- Lies under the screw heads that hold a robot's aluminium lower arm to its shoulder reducer. There are three equal groups of screws, 120° apart.
- Each group has seven M10 screws of class 12.9, with heads 16 mm across. Measured from the shoulder axis, five lie at 76 mm radius, spaced 13° apart. Two lie at 54 mm radius, 11° either side of the group's middle.
- The seat is flat machined cast aluminium, 92 mm in radius.
- Each screw is tightened to about 45 kN. The joint reverses all day and must not lose its clamp.
- The screws are reached inside a narrow fork, by hand.
- 1,200 pieces a year.

A bare M10 head bears on about 106 mm², so 45 kN presses at 425 MPa, which would sink into cast aluminium. Something harder must spread it. Standard washers are 20 mm across, but the outer screws are only 2 x 76 sin 6.5° = 17.2 mm apart, so washers would overlap.

One kidney-shaped plate serves all seven screws. It is also one piece to hold in a narrow fork instead of seven. At 3 mm thick it widens each head's footprint to about 22 mm, and the pressure on the aluminium falls to about 160 MPa, or 190 where neighbouring footprints overlap.

The plate is drawn in mild steel sheet, which is not enough. A head's bearing face may be only 15.3 mm across, which leaves about 90 mm² round the hole, so the heads can press on the plate itself at about 500 MPa. Mild steel takes about 490 under a screw head, with nothing left for scatter in tightening, so they could bed in and the screws lose clamp. The material must change to 3 mm S700MC sheet, which yields at 700 MPa. It is laser-cut with 11 mm holes, then tumbled to take off the burr, which would otherwise mark the seat, and blackened. The outline follows the screws with radii of 13 and 14 mm and stays within 90 mm of the axis, inside the machined seat.

The part in FreeCAD (millimetres):

```python
"""Load plate."""

import math
import FreeCAD as App
import Part
from FreeCAD import Vector


def polar(r, degrees):
    return r * math.cos(math.radians(degrees)), r * math.sin(math.radians(degrees))


CLEARANCE = {3: 3.4, 4: 4.5, 5: 5.5, 6: 6.6, 8: 9, 10: 11, 12: 13.5}
SHEET = 3
GROUP_ANGLE = 90
GROUP = (*((76, 13 * k) for k in range(-2, 3)), (54, -11), (54, 11))  # radius and angle of one group of arm screws
CORNER = (0, 100, 80)  # x, y and radius of the rounded corner
KIDNEY = ((-33, 68, 13), (-12, 54, 14), (12, 54, 14), (33, 68, 13))  # x, y and radius of the bosses that the outline runs round
CARRIER_SCREW = 10


def tangent(a, b):
    """Outward normal of the straight from circle a to circle b, which both lie to its left."""
    heading = math.atan2(b[1] - a[1], b[0] - a[0]) - math.asin((b[2] - a[2]) / math.dist(a[:2], b[:2]))
    return Vector(math.sin(heading), -math.cos(heading), 0)


def outline(corner, bosses, z):
    """A face round a rounded corner and bosses, anticlockwise."""
    marks = [(corner[0], corner[1], 0), *bosses]
    normals = [tangent(a, b) for a, b in zip(marks, marks[1:] + marks[:1])]
    arcs = []
    for k, (x, y, radius) in enumerate(marks):
        before, after = normals[k - 1], normals[k]
        centre = Vector(x, y, z)
        if k == 0:
            radius = corner[2]
            centre = centre - (before + after) * (radius / (1 + before.dot(after)))
        middle = before + after
        middle.normalize()
        arcs.append((centre + before * radius, centre + middle * radius, centre + after * radius))

    edges = []
    for (start, middle, end), (onward, _, _) in zip(arcs, arcs[1:] + arcs[:1]):
        edges.append(Part.Arc(start, middle, end).toShape())
        edges.append(Part.LineSegment(end, onward).toShape())
    return Part.Face(Part.Wire(edges))


plate = outline(CORNER, KIDNEY, -SHEET).extrude(Vector(0, 0, SHEET))

for r, a in GROUP:
    x, y = polar(r, a + GROUP_ANGLE)
    plate = plate.cut(Part.makeCylinder(CLEARANCE[CARRIER_SCREW] / 2, SHEET, Vector(x, y, -SHEET)))

result = plate
Part.show(result)
```
